This housing is a pool cleaner's body. Suction draws water up through a basket inside it and out into a leaning barrel. Datum: its upright axis and the floor, in mm.
- Bottom plate: radius 73.75, rim top at 16.5. Two rear hooks, 26.3 to 44.7 off centre, 14.2 to 17.3 up, reach radius 79. A front barb, 21 wide, 12.1 to 15.7 up, reaches 75.9. Its clip bends back into a pocket 28.4 wide, open in front up to 27.5; the housing must close that front round its edge. The pocket's face is 69.2 forward at 16.5 up and leans back 7°.
- Basket: radius 46, top at 75; it must stay down.
- Skirt: turns on the housing; bore radius 76.3, from 10.9 to 13.9 up.
- PP barrel: 38 socket, 8 deep, its face 65 along an axis that starts 30 up and rises 26° forward. Two keys clock it, 2.4 thick, 23 to 28.5 off centre and 4 above the axis; they reach back to 61.4 along it.
- PP float drum: 58.5 across, centred 141 forward and 188 up; it needs staying. A tab under it, 22 wide, 151 to 160 up, offers its rear face for a weld, 133.5 forward.
- Two steel weights, 22 × 30, upright, 60 off centre, kept dry by 23.7 plugs.

Suction is 0.2 bar and the barrel pulls 30 N. Trapped air must escape. Chlorine, sun; 60,000 a year.

UV-stabilised PP stands chlorine and welds to the barrel and drum. The halves part on the middle plane and one core draws down, so everything inside is open below. Slides in front and behind form the openings through the wall.

Walls are mostly 3 mm. If the inlet blocks, suction lifts the plate with 0.02 × π × 72.2² = 330 N. A ledge at 16.5 mm takes it over about 390 mm², at 0.85 MPa.

A chamfered bead of radius 78.5 carries the skirt, and two tabs above keep it down. Slots take the hooks and a window takes the barb. A rib 0.5 mm over the basket stops it from lifting.

The barrel's spigot is 38.3 mm across, which leaves 0.15 mm a side to melt. The water leaves through it by an oval opening of about 32.5 × 27.5 mm. From the dome a 3 mm band sweeps up to the float drum as its stay. It ends 0.2 mm short of the drum, whose tab is welded to the front of its tip. A 4 mm vent sits just under the band, near the crest, for the air. Each weight has its own blind well, open downward for the plug.

The part in build123d (millimetres):

```python
"""Head."""

import math
from functools import cache
from build123d import *

DRAFT = 1
SLOPE = math.tan(math.radians(DRAFT))
PLAY = 0.2
WELD_GRIP = 0.15  # a side: what melts in a weld's shear joint, 0.3 on the diameter
LEAN = 26
AXIS_Z = 30
ALONG = Vector(1, 0, 0).rotate(Axis.Y, -LEAN)
ABOVE = Vector(0, 0, 1).rotate(Axis.Y, -LEAN)
TUBE_PLANE = Plane((0, 0, AXIS_Z), x_dir=-ABOVE, z_dir=ALONG)
WALL = 3
BASE_R, RIM_Z, SHOULDER_Z, SHOULDER_R = 76, 7.5, 22, 20
SOCKET_R, LEDGE_R, SEAT_Z = 74, 72.2, 16.5  # the bottom plate's socket and the ledge that it bears on
PAD_GAP, PAD_W = 0.25, 5.5  # a frame that closes the clip's pocket
HOLDER_L, HOLDER_T, HOLDER_GAP = 58, 1.4, 0.5  # a rib that keeps a clogged basket down
BEAD_R, BEAD_Z, BEAD_LEAD = 78.5, 10.7, 2.2  # carries the skirt
AIR_VENT_D, AIR_VENT_Z = 4, 93.3  # under the band: the dome's air leaves here
DOME_PLAN = [(66, 0), (61, 20), (46, 38), (28, 47), (8, 49.5), (-13, 46.5), (-30, 40), (-46, 31.5), (-61, 18.5), (-68, 0)]
DOME_Z0, DOME_Z1 = 31, 106
FRONT_X, FRONT_STATION = 47, 63
BOSS_W, BOSS_Y, BOSS_Z = 29, 75.5, 55
FOOT_WEIGHT_D, FOOT_WEIGHT_L = 22, 30  # one in each boss
WELL_Y, WELL_R, WELL_SEAT_R, WELL_TOP, PLUG_T = 60, 13.4, 11.7, 51.5, 2.5  # their wells and plugs
TAB_W, TAB_R, TAB_T = 15, 78.5, 2
SLOT_Y0, SLOT_Y1, SLOT_Z, SLOT_H = 26, 45, 14.2, 3.3
WINDOW_W, WINDOW_Z, WINDOW_H = 24, 11.5, 4.5  # takes the clip's barb
BAND = [(-70.5, 32, 0), (-68, 43, 3), (-63.5, 54, 14), (-53, 68, 29), (-40.5, 79, 39), (-27, 87.5, 46), (-13, 94, 51), (3, 98.5, 54.5), (21, 100, 54.5),
        (43, 99.3, 50), (65, 100.3, 43), (84, 104.7, 35), (99.5, 111.8, 28.5), (113.5, 121.3, 23), (124.5, 133.5, 19), (129.5, 147, 16.5), (131, 164, 14.5)]
BAND_T, BAND_HALF, BAND_DRAFT = 3, 57, 0.7
CRESCENT = [(-62, 52.5, 15.5, 2), (-54, 54.5, 28, 6), (-44, 57.5, 37, 8), (-31.5, 62.5, 44, 8.5), (-20.5, 70.5, 48.5, 8), (-14, 83, 50, 7), (-11, 100, 50.5, 5)]
CRESCENT_H = 8
ROOT, ROOT_R, ROOT_SPIGOT = 65, 19, 7  # the barrel's face along its axis, its socket's radius, and the length of the head's spigot in it
KEY_Y = 23
KEY_T = 2.4
KEY_H = 1.2
NECK_R = 22
INLET_W, INLET_H = 32.5, 27.5
GUSSET_UP = 4
DRUM_STATION = 195.5
FLOAT_UP = 80
FLOAT_D, FLOAT_L, FLOAT_WALL, FLOAT_EDGE, FLOAT_CAP = 58.5, 52, 3, 3.5, 4
CAP_PILOT = 1.2
PLATE_Z = 7
PLATE_T = 3
HOOK_X = -59
CLIP_W = 24
CLIP_X = 69.5
CLIP_ROOT_Z = 27.5
CLIP_SLIT = 2.2
CLIP_LEAN = 7
BASKET_H = 65
FLOAT = (FLOAT_D, FLOAT_L, FLOAT_WALL, FLOAT_EDGE, FLOAT_CAP)
FLOOR_Z = PLATE_Z + PLATE_T
WELL_SEAT = WELL_TOP - FOOT_WEIGHT_L - PLAY - 0.1


def station(along, up=0, y=0):
    """A point at a station, so far above the tube's axis."""
    return TUBE_PLANE.origin + ALONG * along + ABOVE * up + Vector(0, y, 0)


def drum_plane(up):
    """The middle plane of a drum on the barrel; its z points to the cap's side."""
    return Plane((-up, 0, DRUM_STATION), x_dir=(1, 0, 0), z_dir=(0, 1, 0))


def section(points, plane=Plane.XZ):
    """A sketch through the corners given; a third number rounds that corner."""
    with BuildSketch(plane) as sketch:
        Polygon(*[p[:2] for p in points], align=None)
        for p in points:
            if len(p) > 2:
                fillet(sketch.vertices().sort_by_distance((p[0], p[1], 0))[0], p[2])
    return sketch.sketch


def turned(profile):
    """The solid that a profile sweeps about z."""
    with BuildPart() as solid:
        revolve(profile, Axis.Z)
    return solid.part


def plan(half, z):
    """A smooth outline at height z, from its half on the +y side, nose first."""
    with BuildSketch(Plane.XY.offset(z)) as sketch:
        with BuildLine():
            Spline(*half, *[(x, -y) for x, y in half[-2:0:-1]], periodic=True)
        make_face()
    return sketch.sketch


def inset(points, depth, ends=None):
    """The points of a smooth line, moved to its left."""
    line = Edge.make_spline([Vector(p) for p in points], ends and [Vector(way) for way in ends])
    ways = [line.tangent_at(line.param_at_point(p)) for p in points]
    return [(x - way.Y * depth, y + way.X * depth) for (x, y), way in zip(points, ways)]


def polar(r, bearing):
    return r * math.cos(math.radians(bearing)), r * math.sin(math.radians(bearing))


def tapered_bar(plane, width, height, length, taper=DRAFT):
    """A bar from a plane outward that widens as it goes: what a window's steel fills."""
    with BuildPart() as bar:
        with BuildSketch(plane):
            Rectangle(width, height)
        extrude(amount=length, taper=-taper)
    return bar.part


def under_band(depth, margin, draft=BAND_DRAFT):
    """All that lies under the band's line, from a depth below it; the draft adds to that depth toward the flanks."""
    line = [p[:2] for p in BAND]
    with BuildPart() as solid:
        for y in (-BAND_HALF, 0, BAND_HALF) if draft else (-BAND_HALF, BAND_HALF):
            points = inset(line, -depth - abs(y) * math.tan(math.radians(draft)))
            (x0, z0), (x1, z1) = points[0], points[-1]
            with BuildSketch(Plane.XZ.offset(y)):
                with BuildLine():
                    Spline(*points)
                    Polyline((x1, z1), (x1 + 5, z1 + margin), (x1 + 20 + margin, z1 + margin), (x1 + 20 + margin, z0 - margin), (x0 + 0.5, z0 - margin - 0.5), (x0, z0))
                make_face()
        loft(ruled=True)
    return solid.part


def dome(depth):
    """The dome's upright wall and its stepped front, a depth inside the skin."""
    ends = [(0, 1), (0, -1)]
    bend = (FRONT_STATION - depth - (FRONT_X - depth) * ALONG.X) / ALONG.Z + AXIS_Z
    low, lean = station(FRONT_STATION - depth, -35), 60 * SLOPE
    with BuildPart() as solid:
        loft([plan(inset(DOME_PLAN, depth + (z - DOME_Z0) * SLOPE, ends), z) for z in (DOME_Z0, DOME_Z1)])
        front = section([(low.X, low.Z), (100, low.Z), (100, bend + 60), (FRONT_X - depth - lean, bend + 60), (FRONT_X - depth, bend)])
        extrude(front, BAND_HALF, both=True, taper=0 if depth else -DRAFT, mode=Mode.SUBTRACT)
    return solid.part


def ridge(rows):
    """A ridge on a flank, lofted through rows of a point on its crest, the crest's height above the root, and the root's width."""
    path = Edge.make_spline([Vector(p.X, 0, p.Z) for p, _, _ in rows])
    sections = []
    for crest, height, width in rows:
        way = path.tangent_at(path.param_at_point((crest.X, 0, crest.Z)))
        corners = [(0, -0.5), (0, 0.5), (-height, 0.5 + width * 0.7), (-height, -0.5 - width * 0.3)]
        side = way.cross(Vector(0, 1, 0))
        sections.append(Face(Wire.make_polygon([crest + Vector(0, up, 0) + side * out for up, out in corners])))
    with BuildPart() as solid:
        loft(sections)
    return solid.part


@cache
def hood():
    """Dome, crescents and band, all ending in the band's upper face."""
    outline = [((Vector(x, 0, z) - TUBE_PLANE.origin).dot(ALONG), half) for x, z, half in BAND]
    crescent = ridge([(Vector(x, y, z), CRESCENT_H, width) for x, z, y, width in CRESCENT])
    with BuildPart() as solid:
        with BuildSketch(Plane(TUBE_PLANE.origin, x_dir=ALONG, z_dir=ABOVE)):
            with BuildLine():
                edge = Spline(*outline[1:], (outline[-1][0] + 8, outline[-1][1] - 2))
                Polyline(edge @ 1, ((edge @ 1).X, 0))
                Polyline(edge @ 0, ((edge @ 0).X, 0))
                mirror(about=Plane.XZ)
            make_face()
        extrude(amount=120, both=True)
        add(under_band(BAND_T, 6, -BAND_DRAFT), mode=Mode.SUBTRACT)
        add([dome(0), crescent, crescent.mirror(Plane.XZ)])
        add(under_band(0, 1), mode=Mode.INTERSECT)
    return solid.part


def flank_boss(depth):
    """The flat-topped boss of the +y flank, a depth inside the skin."""
    r = BOSS_W / 2 - depth
    with BuildPart() as boss:
        with BuildSketch(Plane.XY.offset(SHOULDER_Z - 1)):
            with BuildLine():
                flare = (BOSS_Y - depth - r - 35) * SLOPE
                nose = ThreePointArc((r, BOSS_Y - depth - r), (0, BOSS_Y - depth), (-r, BOSS_Y - depth - r))
                Polyline(nose @ 1, (-r - flare, 35), (r + flare, 35), nose @ 0)
            make_face()
        extrude(amount=BOSS_Z - SHOULDER_Z + 3, dir=(0, 0, 1), taper=DRAFT if depth else 0)
        split(bisect_by=Plane((0, BOSS_Y - r, BOSS_Z - depth), z_dir=(0, SLOPE, 1)), keep=Keep.BOTTOM)
        fillet(boss.faces().sort_by(Axis.Z)[-1].edges().sort_by(Axis.Y)[1:], 1.5)
    return boss.part


def shoulder(depth):
    """The base's shoulder, a depth inside the skin: three points of its arc, and where it meets the axis."""
    centre = Vector(BASE_R - SHOULDER_R, SHOULDER_Z)
    arc = [centre + Vector(*polar(SHOULDER_R - depth, angle)) for angle in (DRAFT, 45, 86)]
    return arc, Vector(0, arc[-1].Y + arc[-1].X * math.tan(math.radians(4)))


def clip_face(z):
    """The front of the clip and its housing, at a height; it leans back, and so swings clear of the head."""
    return CLIP_X - (z - SLOT_Z) * math.tan(math.radians(CLIP_LEAN))


def clip_pad():
    """The frame in the head that the clip's housing shuts against."""
    half, top = CLIP_W / 2 + CLIP_SLIT, BOSS_Z - 15
    with BuildPart() as pad:
        extrude(section([(clip_face(SEAT_Z) + PAD_GAP, SEAT_Z), (BASE_R, SEAT_Z), (BASE_R, top), (clip_face(top) + PAD_GAP, top)]), CLIP_W, both=True)
        add(tapered_bar(Plane((CLIP_X, 0, SEAT_Z - 1)), 20, 2 * (half + PAD_W - 1), top - SEAT_Z + 2), mode=Mode.INTERSECT)
        add(tapered_bar(Plane((CLIP_X, 0, CLIP_ROOT_Z - 0.5), z_dir=(0, 0, -1), x_dir=(1, 0, 0)), 20, 2 * (half - 1), CLIP_ROOT_Z - SEAT_Z), mode=Mode.SUBTRACT)
    return pad.part


def weight_well():
    """Outside and bore of a foot weight's well, about z; the plug's shear joint lies at its mouth."""
    r, mouth, lean = FOOT_WEIGHT_D / 2 + PLAY - 0.05, WELL_SEAT - PLUG_T, 0.55 * SLOPE
    pilot_r = WELL_SEAT_R + WELD_GRIP + 0.05
    outside = section([(0, mouth), (WELL_R, mouth), (WELL_R + (BOSS_Z - mouth) * lean, BOSS_Z - 1), (0, BOSS_Z - 1)])
    bore = section([(0, mouth - 1), (pilot_r + 0.02, mouth - 1), (pilot_r, mouth + 0.8), (WELL_SEAT_R + 0.01, mouth + 1), (WELL_SEAT_R, WELL_SEAT), (r + FOOT_WEIGHT_L * lean, WELL_SEAT), (r, WELL_TOP), (0, WELL_TOP)])
    return turned(outside), turned(bore)


@cache
def head_room():
    """The debris compartment, open below."""
    arc, crown = shoulder(WALL)
    lean = (BOSS_Z - SEAT_Z) * SLOPE
    with BuildPart() as room:
        add(dome(WALL))
        add(under_band(WALL + 0.1, 3, 0), mode=Mode.INTERSECT)
        with BuildSketch(Plane.XZ):
            with BuildLine():
                ThreePointArc(*arc)
                Polyline(arc[-1], crown, (0, RIM_Z - 1), (SOCKET_R + 0.9, RIM_Z - 1), (SOCKET_R + 0.15, RIM_Z + 0.6), (SOCKET_R, SEAT_Z), (arc[0].X + 0.1, SEAT_Z), arc[0])
            make_face()
        revolve(axis=Axis.Z)
        add([flank_boss(WALL), flank_boss(WALL).mirror(Plane.XZ)])
        # the plate's ledge, and the frame before the clip
        revolve(section([(LEDGE_R, SEAT_Z), (BASE_R, SEAT_Z), (BASE_R, BOSS_Z), (LEDGE_R - lean, BOSS_Z)]), Axis.Z, mode=Mode.SUBTRACT)
        add(clip_pad(), mode=Mode.SUBTRACT)
        # the foot weights' wells
        well, bore = weight_well()
        with Locations((0, WELL_Y), (0, -WELL_Y)):
            add(well, mode=Mode.SUBTRACT)
            add(bore)
        # rib over the basket
        with BuildSketch(Plane.XY.offset(FLOOR_Z + BASKET_H + HOLDER_GAP)):
            Rectangle(HOLDER_L, HOLDER_T)
        extrude(amount=DOME_Z1 - BASKET_H, taper=-0.6 * DRAFT, mode=Mode.SUBTRACT)
    return room.part


def rim_openings(length=25):
    """Two slots for the bottom plate's hooks at the rear, and the clip's window in front."""
    slots = [tapered_bar(Plane((HOOK_X + 4, side * (SLOT_Y0 + SLOT_Y1) / 2, SLOT_Z + SLOT_H / 2), x_dir=(0, 1, 0), z_dir=(-1, 0, 0)), SLOT_Y1 - SLOT_Y0, SLOT_H - 0.1, length) for side in (1, -1)]
    return slots, tapered_bar(Plane((CLIP_X + 1, 0, WINDOW_Z + WINDOW_H / 2), x_dir=(0, 1, 0), z_dir=(1, 0, 0)), WINDOW_W, WINDOW_H - 0.1, length)


def front_openings(length=40):
    """The water's way out through the barrel's spigot, and the air's under the band."""
    start = FRONT_X - WALL - 2
    holes = []
    for z, width, height in ((station(ROOT + ROOT_SPIGOT / 2).Z, INLET_W, INLET_H), (AIR_VENT_Z, AIR_VENT_D, AIR_VENT_D)):
        with BuildPart() as hole:
            for run in (0, length):
                with BuildSketch(Plane((start + run, 0, z), x_dir=(0, 1, 0), z_dir=(1, 0, 0))):
                    Ellipse(width / 2 + run * SLOPE * 0.6, height / 2 + run * SLOPE * 0.6)
            loft()
        holes.append(hole.part)
    return holes


@cache
def head_outside():
    arc, crown = shoulder(0)
    tip, spigot = ROOT + ROOT_SPIGOT, ROOT_R + WELD_GRIP
    with BuildPart() as head:
        # base, with the skirt's bead
        with BuildSketch(Plane.XZ):
            with BuildLine():
                ThreePointArc(*arc)
                Polyline(arc[-1], crown, (0, RIM_Z), (BEAD_R - BEAD_LEAD, RIM_Z), (BEAD_R, RIM_Z + BEAD_LEAD), (BEAD_R, BEAD_Z), (BASE_R, BEAD_Z + 0.1), arc[0])
            make_face()
        revolve(axis=Axis.Z)
        # tabs over the skirt
        with BuildSketch(Plane.XY.offset(SLOT_Z)):
            Circle(TAB_R)
            Rectangle(TAB_W, 3 * TAB_R, mode=Mode.INTERSECT)
        extrude(amount=TAB_T)
        add([hood(), flank_boss(0), flank_boss(0).mirror(Plane.XZ)])
        # the band ends just short of the float's drum
        add(drum(FLOAT_D + 2 * PLAY, *FLOAT[1:])[0].moved(TUBE_PLANE.location * drum_plane(FLOAT_UP).location), mode=Mode.SUBTRACT)
        # shoulder and spigot for the barrel, and a groove for each of its keys
        back = FRONT_STATION - WALL / 2
        add(turned(section([(0, back), (NECK_R, back), (NECK_R, ROOT), (spigot + 0.04, ROOT), (spigot - 0.04, tip - 1), (spigot - 0.6, tip), (0, tip)])).moved(TUBE_PLANE.location))
        for side in (1, -1):
            add(tapered_bar(Plane(station(FRONT_STATION, GUSSET_UP, side * (KEY_Y - 0.4)), x_dir=ALONG, z_dir=(0, side, 0)), 2 * (KEY_H + 0.6), KEY_T + PLAY / 2, 15), mode=Mode.SUBTRACT)
    return head.part


@cache
def make_head():
    slots, window = rim_openings()
    with BuildPart() as head:
        add(head_outside())
        add(head_room(), mode=Mode.SUBTRACT)
        add([*slots, window, *front_openings()], mode=Mode.SUBTRACT)
    return head.part


def drum_radii(d, length, wall, cap):
    """A drum's outer radius at its ends, and its bore at the floor and at the mouth."""
    end = d / 2 - length / 2 * SLOPE * 0.7
    mouth = end - wall + 0.5
    return end, mouth - (length - cap - wall) * SLOPE * 0.7, mouth


def drum(d, length, wall, edge, cap):
    """A drum's outside and its bore, along z; it is open toward +z, where a step pilots the cap and a chamfer traps the weld's flash."""
    end, floor, mouth = drum_radii(d, length, wall, cap)
    top, pilot = length / 2 - cap, mouth + WELD_GRIP + 0.05
    outside = section([(0, -length / 2), (end, -length / 2, edge), (d / 2, 0), (end, top), (0, top)])
    bore = section([(0, wall - length / 2), (floor, wall - length / 2), (mouth, top - CAP_PILOT - 0.2), (pilot, top - CAP_PILOT), (pilot + 0.01, top - 0.5), (pilot + 0.5, top), (0, top)])
    return turned(outside), turned(bore)


result = make_head()
```
